An open neck runs round the front of a warehouse robot, and its floor should glow blue so that people notice the machine. A lamp strip shines down on it from a wall at the back. Datum: midway between the drive wheels, on the neck's floor plate; x right, y rear, mm.

- Floor plate: 480 wide, front edge at y -275, front corners R135. A border of it, 10 or more, stays visible.
- Lamp wall: face at y 36, lamps 45 up.
- M4 threads in the plate: (±50, -55) and (±50, 20).
- Posts: 20 diameter, at (±95, -60).
- Scanner: 48 diameter, at (0, -216), in a 92 hole. Its beam is 30 up.
- Sounder opening: 38 square, at (174, -164).
- Cover screws, heads 7.6, at (±80, -259) and (±224, 10), must come out with this part in place.
- 10 to 40 °C. One per robot, 150 a year.

A flat 2 mm sheet of blue diffusing acrylic spreads the light of the lamp strip over the floor, and stays 28 mm under the scanner's beam. Laser cutting suits both the outline and the quantity, and leaves a clean edge without further work.

The outline follows the plate 12 mm inside its rim and stops 1 mm short of the lamp wall. Post holes are 22 mm, for 1 mm all round. The scanner's hole is 70 mm, so the sheet covers the edge of the plate's own hole. A 90 mm hole would cover it too, but leave a strip only 2 mm wide at the front edge (263 - 216 - 45), which would snap in handling. With 70 mm the strip is 12 mm wide (263 - 216 - 35), and 11 mm stay free all round the scanner.

Acrylic grows a good deal with warmth. Over 30 °C the 125 mm between its farthest screw holes changes by about 0.26 mm. The screw holes are 5.5 mm for M4, which lets the sheet move without cracking. Notches 11 mm wide, open to the edge, leave the four cover screws free, so the cover comes off without disturbing the light.

CAD program (build123d, mm):

```python
"""Glow panel."""

from functools import cache
from build123d import *

UP = (0, 0, 1)
DOWN = (0, 0, -1)
RIGHT = (1, 0, 0)
REAR = (0, 1, 0)
SIDES = (1, -1)
HALF_W, HALF_L = 240, 275
FRONT_R, REAR_R = 135, 90
STEP_Y = 35  # the sheet's rear edge, 1 in front of the lamp wall
MID_Z = 240
CLEAR = {3: 3.4, 4: 4.5, 5: 5.5, 6: 6.6, 8: 9}  # clearance holes, ISO 273
CLIP_HOLE = 16
SCANNER_Y = -216
GLOW_HOLE = 70  # 11 all round the scanner; leaves a strip of 12 at the front edge
SOUND_AT = (174, -164)
SOUND_HOLE = 38
RIM, GLOW_T = 12, 2
GLOW_SCREWS = [(sx * 50, y) for sx in (1, -1) for y in (-55, 20)]
POST_D = 20
POSTS = [(sx * 95, y) for sx in (1, -1) for y in (-60, 232)]


def at(x, y, z, way=UP, x_dir=None):
    """A place whose z points the given way."""
    return Location(Plane((x, y, z), x_dir=x_dir or (REAR if abs(way[0]) > 0.9 else RIGHT), z_dir=way))


def outline(points, plane=Plane.XY):
    """A closed outline through (x, y) or (x, y, corner radius)."""
    with BuildSketch(plane) as sketch:
        Polygon(*[p[:2] for p in points], align=None)
        for x, y, *radius in points:
            if radius:
                fillet(sketch.vertices().sort_by_distance((x, y, 0))[0], radius[0])
    return sketch.sketch


def circles(points, d):
    with Locations(*points):
        Circle(d / 2, mode=Mode.SUBTRACT)


def window(x, y, w, h, r=0):
    with Locations((x, y)):
        RectangleRounded(w, h, r, mode=Mode.SUBTRACT) if r else Rectangle(w, h, mode=Mode.SUBTRACT)


def plan(inset=0):
    """The outline of the base."""
    w, l = HALF_W - inset, HALF_L - inset
    return [(w, -l, FRONT_R - inset), (w, l, REAR_R - inset), (-w, l, REAR_R - inset), (-w, -l, FRONT_R - inset)]


def clips(end_x, side_ys, end, z, way):
    """Places of the cover screws along one end and both sides of the plate: x points to the plate's rim, z the given way."""
    ends = [at(x, end * (HALF_L - CLIP_HOLE), z, way, (0, end, 0)) for x in end_x]
    return ends + [at(s * (HALF_W - CLIP_HOLE), y, z, way, (s, 0, 0)) for s in SIDES for y in side_ys]


FRONT_CLIPS = clips((-80, 80), (10,), -1, MID_Z, DOWN)


@cache
def make_glow_panel():
    """A diffuser that the strip on the neck wall lights."""
    edge = plan(RIM)
    with BuildPart() as part:
        with BuildSketch():
            add(outline([edge[0], (HALF_W - RIM, STEP_Y), (RIM - HALF_W, STEP_Y), edge[3]]))
            circles([(0, SCANNER_Y)], GLOW_HOLE)
            window(*SOUND_AT, SOUND_HOLE, SOUND_HOLE, 3)
            circles([p for p in POSTS if p[1] < STEP_Y], POST_D + 2)
            circles(GLOW_SCREWS, CLEAR[5])
            with Locations(*[Pos(0, 0, -MID_Z) * clip * Pos(5, 0) for clip in FRONT_CLIPS]):
                SlotCenterToCenter(10, 11, mode=Mode.SUBTRACT)  # leaves the cover screws free
        extrude(amount=GLOW_T)
    return part.part


result = make_glow_panel()
```
